A sealing gasket, 486 mm wide outside with corners of 8 mm radius, lies between a cabinet door and the flange frame of a 28 kg air conditioner. The frame's level members, 4,000 a year, are fixed to the 446 mm wide case above and below and must back the gasket right into its corners, where the upright members stop level with the case's end. From mid-width, M4 nuts in the case lie at ±55 and ±165 mm, 12 mm in front of the door seat; M5 door bolts at 0 and ±130 mm and M5 hood screws at ±189 mm stand 12 mm off the case, each bolt takes 25 N, foam presses with 20 kPa, the cover's rim ends 22 mm before the seat, and earth must pass through the case screws, and on to the hood through the 11 mm steel washers under its screws' heads.

The corners are what sets this piece apart: the gasket needs metal behind it where neither case nor upright member reaches. I give an angle of 20 x 20 mm, 446 mm long, two flat ears that extend its seat by 20 mm at each end, to 486 mm. Their outer corners have the gasket's 8 mm radius.

The ears begin 4 mm off the case. That keeps them clear of the bend, which takes 3 mm, with 1 mm of relief, and leaves a gap to the upright members that sealant can fill. Foam loads an ear with only 0.02 x 20 x 16 = 6.4 N.

Galvanised steel DX51D of 1.5 mm, laser-cut and folded, is ample for 25 N a bolt. The door bolts have 6.5 mm holes, the hood screws 6 mm, and the M4 case screws 5 mm. The leg on the case points away from the door and ends 2 mm before the cover's rim. Powder coating leaves bare lands for earth under the case screws and, on the face away from the door, under the hood screws' washers.

CAD program (OpenSCAD, mm):

```openscad
// End flange.

$fn = 96;

T_HEAVY = 1.5;  // the sheet
RELIEF = 1;  // at the ends of bends
M4_WIDE = 5;  // clearance where the holes lie across bends
CASE_W = 446;
FLANGE = 20;  // both legs of the mounting angles
FLANGE_Y = 37;  // the face that seats on the door
FLANGE_HOLE = 12;  // from the case
FRAME_W = CASE_W + 2 * FLANGE;
FLANGE_CORNER = 8;
FLANGE_HOLES_X = [-130, 0, 130];
FLANGE_HOLE_D = 6.5;
HOOD_SCREW_HOLE = 6;
FLANGE_GAP = 2 * T_HEAVY + RELIEF;  // between the angles, at each corner
ANGLE_SCREW_Y = 25;
ANGLE_SCREWS_X = [-165, -55, 55, 165];
HOOD_SCREWS_X = [-189, 189];

ear = FLANGE - FLANGE_GAP;

// The bend's arc, a quarter of a circle from the lying leg to the standing one.
function bend(r, t) = [for (k = [0 : 24])
    let (a = -90 + k * 90 / 24) [-2 * t + r * cos(a), 2 * t + r * sin(a)]];

module angle_section(t) {
    inside = bend(t, t);
    polygon(concat(
        [[-FLANGE, 0]],
        bend(2 * t, t),
        [[0, FLANGE], [-t, FLANGE]],
        [for (k = [len(inside) - 1 : -1 : 0]) inside[k]],
        [[-FLANGE, t]]
    ));
}

module pierce(d, reach = 5) {
    cylinder(d = d, h = 2 * reach, center = true);
}

// Along x, with the face that lies on the case on z = 0 and the face that seats on the door on y = 0.
module flange_angle(length, screws_at) {
    difference() {
        rotate([90, 0, 90])
            linear_extrude(length, center = true)
                angle_section(T_HEAVY);
        for (x = screws_at)
            translate([x, ANGLE_SCREW_Y - FLANGE_Y, 0])
                pierce(M4_WIDE);
    }
}

// its ears fill the corners of the frame
module face() {
    hull() {
        translate([-FRAME_W / 2, FLANGE_GAP])
            square([FRAME_W, ear - FLANGE_CORNER]);
        for (side = [-1, 1])
            translate([side * (FRAME_W / 2 - FLANGE_CORNER), FLANGE - FLANGE_CORNER])
                circle(FLANGE_CORNER);
    }
}

difference() {
    union() {
        rotate([90, 0, 0])
            linear_extrude(T_HEAVY)
                face();
        flange_angle(CASE_W, ANGLE_SCREWS_X);
    }
    for (x = HOOD_SCREWS_X)
        translate([x, 0, FLANGE_HOLE])
            rotate([90, 0, 0])
                pierce(HOOD_SCREW_HOLE);
    for (x = FLANGE_HOLES_X)
        translate([x, 0, FLANGE_HOLE])
            rotate([90, 0, 0])
                pierce(FLANGE_HOLE_D);
}
```
